At the front of each bore of a small air cylinder, a rod seal sits in an open pocket of the rod cover. This part closes the pocket and passes the load to a circlip.
- Seat: 14 mm bore.
- Space from circlip to rod cover: 3.3 mm. Coatings and tolerances in the stack use up to 0.25 mm of it.
- Rod: 5.96 mm, moving at up to 500 mm/s and guided by the cover.
- Seal: its heel is a flat ring from 6.2 to 9.8 mm diameter and must be held all round.
- Load: at 1.05 MPa proof pressure, cover and seal push outward with 105 N.
- It goes in from the front, after the seal, and comes out for service.
- It is exposed to room air. Yearly need: 6,000.

A plain washer-like ring is enough, turned from brass bar. Brass cuts quickly at this quantity. Nickel plating keeps the exposed face from tarnishing. It coats the bore too and is usually harder than the stainless rod, so the rod is protected by clearance, not by soft brass.

It is 3 mm thick, which leaves 0.3 mm under the circlip, just above the 0.25 mm that the stack can use. The outside is 13.92 mm, a sliding fit in the seat.

The 6.5 mm bore stands 0.27 mm clear of the rod, because the cover does the guiding, yet it still backs almost the whole heel of the seal. On the seal's side the bore has no chamfer for the heel to creep into. The other end is broken by 0.3 mm.

CAD program (OpenSCAD, mm):

```openscad
// Seal support.

$fn = 96;

EDGE = 0.3; // broken edges and hole mouths
SEAT_D = 14;
PLUG_PLAY = 0.08;
SUPPORT_L = 3;
SUPPORT_BORE = 6.5;

FLANGE_D = SEAT_D - PLUG_PLAY;

// A round piece from its half section, as [diameter, z].
module round_piece(points) {
    rotate_extrude()
        polygon([for (p = points) [p[0] / 2, p[1]]]);
}

round_piece([
    [SUPPORT_BORE, EDGE],
    [SUPPORT_BORE + 2 * EDGE, 0],
    [FLANGE_D, 0],
    [FLANGE_D, SUPPORT_L - EDGE],
    [FLANGE_D - 2 * EDGE, SUPPORT_L],
    [SUPPORT_BORE, SUPPORT_L]
]);
```
